- Rotor shaft of a 40 mm servo motor, 6000 rpm, 20,000 a year.
- Datum: the motor's mounting face, z to the rear.
- Customer's hub: 8 h6, tip at z = -25, key 3 × 3 × 16 from the tip, M3 thread in the end. The hub may be any diameter and must clear the motor's pilot, whose face is at z = -2.5.
- Oil seal for 10 mm, z = -1.5 to 2.5.
- Front bearing 10 × 22 × 6 at z = 4.2 to 10.2; it locates the shaft both ways.
- Rotor core: bore 11 mm, z = 17.5 to 43.5.
- Rear bearing 8 × 19 × 6 from z = 52.8, pressed forward by a spring.
- Encoder hub: bore 6 mm, seats on the shaft's end at z = 68, held by one M3 screw.
- Loads: 78 N radial at z = -20, 54 N axial, 1.12 N m peak.

Bending is worst just before the hub's shoulder: 78 N × 16 mm on the 7.6 mm relief groove gives 29 MPa. It reverses at every turn, so fatigue is the test: even trebled by the groove's sharp corners, it is 87 MPa, far below the 250 MPa or so that C45 bears in endless reversed bending. So the seats set the diameters, not strength.

The shaft is turned, its keyway milled, the seal's track hardened and the fits ground. Diameters fall from a 13 mm collar toward both ends, so every piece slides on from its own side. The collar stops the front bearing on one face and the rotor core on the other. A retaining ring in a 9.6 mm groove locks the bearing from the front.

The 10 mm journal runs forward under the seal to z = -3.5. Its shoulder stands 1 mm before the pilot, so a wide hub seats there and runs clear. The core's seat is knurled to 11.1 mm for a press fit. Relief grooves let the fitted parts reach their shoulders. The keyway is open at the tip and round behind.

The model, in OpenSCAD:

```openscad
// F40 shaft.

$fn = 96;
eps = 0.01;

KNURL_FIT = 0.1;  // knurled seat over the rotor sheets' bore
BEARING_FIT = 0.005;  // journal over the bearing's bore, k5
KEY_FIT = 0.02;  // key over its keyway, P9
LEAD_IN = 0.4;
SHOULDER_PROUD = 1;  // the shaft's shoulder before the pilot: a hub seats on it, clear of the flange
RELIEF = [1, 0.2];  // width and depth of the groove at the shoulder of a fit
PITCH = 0.5;  // M3
STUB_D = 6;
STUB_END = 5.5;
NECK_D = 7.2;
HUB_SCREW = 3;

length = 78;
pilot = 2.5;
shaft = [8, 25];
key = [3, 16];  // width, length
key_depth = 1.8;
end_thread = [3, 8];
seal = 4;
seal_z = -1.5;
cover_length = 18.5;
lip = 1.7;
floor_t = 2.5;
washer_gap = 1.2;
front = [10, 6];  // bore, width
rear = [8, 19, 6];  // bore, outside diameter, width
shaft_clip = [9.6, 1];  // groove, thickness
collar = 13;
seat = 11;
stack = 26;
stack_z = 17.5;
cover_spigot = 3;

// The places that follow from them
bearing_z = seal_z + seal + lip;
bearing_end = bearing_z + front[1];
stack_end = stack_z + stack;
encoder_z = length - cover_length + cover_spigot;
rear_z = encoder_z - floor_t - washer_gap - rear[2];
shoulder_z = -pilot - SHOULDER_PROUD;
tip = -shaft[1];
end = encoder_z + STUB_END;

// (diameter, where it ends), from the tip to the rear. The tip is h6, the journals k5.
shoulder = min(seat - 0.4, round(rear[0] + 0.26 * (rear[1] - rear[0])));
steps = [
    [shaft[0] - 0.005, shoulder_z],
    [front[0] + BEARING_FIT, bearing_end],
    [collar, stack_z],
    [seat + KNURL_FIT, stack_end],
    [shoulder, rear_z],
    [rear[0] + BEARING_FIT, rear_z + rear[2] + 0.3],
    [NECK_D, encoder_z - 0.5],
    [STUB_D - 0.02, end],
];

// (diameter, from, width): the retaining ring's groove, and a relief at the shoulder of each fit.
grooves = [
    [shaft_clip[0], bearing_z - shaft_clip[1] - 0.1, shaft_clip[1] + 0.1],
    for (fit = [
        [shaft[0], shoulder_z - RELIEF[0]],
        [front[0], bearing_end - RELIEF[0]],
        [seat, stack_z],
        [rear[0], rear_z],
    ]) [fit[0] - 2 * RELIEF[1], fit[1], RELIEF[0]],
];

keyway_floor = shaft[0] / 2 - key_depth;

STUB_THREAD = 7;

// The mouth of the 60 degree centre round the tip's thread.
centre_d = 1.2 * end_thread[0];

function slope(depth, degrees) = depth * tan(degrees);

// How deep the tap drill's full diameter goes under a blind thread.
function drilled_depth(depth) = depth + 1.5 * PITCH + 0.05;

function lead(d, other) =
    other == 0 ? 0.2 + d / 40
    : d - other > 4 * LEAD_IN ? LEAD_IN
    : max(0, (d - other) / 2);

// The corners (r, z) of one step, with its lead-ins.
function step_corners(i) =
    let (
        last = len(steps) - 1,
        d = steps[i][0],
        from = i == 0 ? tip : steps[i - 1][1],
        to = steps[i][1],
        a = lead(d, i == 0 ? 0 : steps[i - 1][0]),
        b = lead(d, i == last ? 0 : steps[i + 1][0])
    )
    [[d / 2 - a, from], [d / 2, from + a], [d / 2, to - b], [d / 2 - b, to]];

function distinct(points) =
    [for (i = [0 : len(points) - 1])
        if (i == 0 || norm(points[i] - points[max(i - 1, 0)]) > 1e-6) points[i]];

// (r, z) from the tip to the rear; each step that a piece is pushed over has a lead-in.
outline = distinct([for (i = [0 : len(steps) - 1]) each step_corners(i)]);

// A blind tapped hole from z = 0 downward, with its tap drill's end.
module tapped_hole(thread, depth) {
    core = (thread - PITCH) / 2;
    bottom = drilled_depth(depth);
    rotate_extrude()
        polygon([
            [0, eps], [thread / 2, eps], [thread / 2, -depth], [core, -depth],
            [core, -bottom], [0, -bottom - slope(core, 20)],
        ]);
}

module turned_shaft() {
    rotate_extrude()
        difference() {
            polygon([[0, tip], each outline, [0, end]]);
            for (g = grooves)
                translate([g[0] / 2, g[1]])
                    square([collar, g[2]]);
        }
}

module keyway() {
    width = key[0] - KEY_FIT;
    hull()
        for (side = [-1, 1])
            translate([0, keyway_floor, tip + side * (key[1] - width / 2)])
                rotate([-90, 0, 0])
                    cylinder(d = width, h = key_depth + 1);
}

module centre() {
    translate([0, 0, -eps])
        cylinder(
            r1 = centre_d / 2 + eps / tan(60),
            r2 = 0,
            h = slope(centre_d / 2, 60) + eps
        );
}

difference() {
    turned_shaft();
    keyway();
    translate([0, 0, tip]) {
        rotate([180, 0, 0])
            tapped_hole(end_thread[0], end_thread[1]);
        centre();
    }
    translate([0, 0, end])
        tapped_hole(HUB_SCREW, STUB_THREAD);
}
```
